Two hydraulic cylinders swing an underwater cutting tool by 40 degrees to either side, and each rod is hinged to the tool's yoke by one of these. The yoke has two plates, 25 mm thick with 90 mm between them, bored 40 mm. The rod's eye, 88 mm wide with a 40 mm sealed bore that needs no grease, sits in the gap. A cylinder pushes with up to 120 kN in service, and with 196 kN if its pressure control fails. The joint must come apart with hand tools when a cylinder is changed. Eight pieces cover a year's production.

A wide eye bends the pin more than it shears it. With 60 kN at each plate and the eye's load spread over 88 mm, the middle sees 60 × (57.5 - 22) = 2.1 kNm, or 339 MPa at 40 mm diameter. Plain S355 would be at its limit. Quenched and tempered 42CrMo4 has ample reserve, and survives the 554 MPa of a pressure fault.

The eye brings its own sealed bearing, so the surface needs no grinding or chrome. The pin is turned to 39.9 mm and coated with zinc flake against rust.

A head of 52 mm stops it at one plate. Beyond the 140 mm stack, a groove 37.5 mm across and 1.85 mm wide takes a standard circlip. The groove lies outside the plates, where the pin carries no bending. Circlip pliers are the only tool needed.

CAD program (CadQuery, mm):

```python
"""Swing pin."""

import cadquery as cq

HEAVY = 25
PIN_PLAY = 0.1
YOKE_GAP = 45
SWING_PIN_D = 40


def half_section(outer, inner=()):
    """The section of a round piece, from its outer and inner rows of (diameter, z)."""
    rows = [*outer[::-1], *(inner or [(0, outer[0][1]), (0, outer[-1][1])])]
    return cq.Workplane("XZ").polyline([(d / 2, z) for d, z in rows]).close()


def clevis_rows(d, stack):
    """A headed pin, its head under z = 0: the rows of its outline, of its bore (none), and its circlip groove: diameter, start, width."""
    return [(d - 2, stack + 7), (d - PIN_PLAY, stack + 6), (d - PIN_PLAY, 0), (d + 12, 0), (d + 12, -4), (d + 10, -5)], (), (CIRCLIPS[d][0], stack + 0.5, CIRCLIPS[d][1])


CIRCLIPS = {25: (23.9, 1.3, 1.2, 3), 40: (37.5, 1.85, 1.75, 4.4)}  # DIN 471: groove, its width, ring's thickness and width
SWING_STACK = 2 * (YOKE_GAP + HEAVY)
d = SWING_PIN_D
stack = SWING_STACK

rows, _, (groove, z, width) = clevis_rows(d, stack)
pin = half_section(rows).revolve(360, (0, 0, 0), (0, 1, 0))
pin = pin.cut(
    half_section([(d + 2, z + width), (d + 2, z)], [(groove, z + width), (groove, z)])
    .revolve(360, (0, 0, 0), (0, 1, 0))
)

result = pin
```
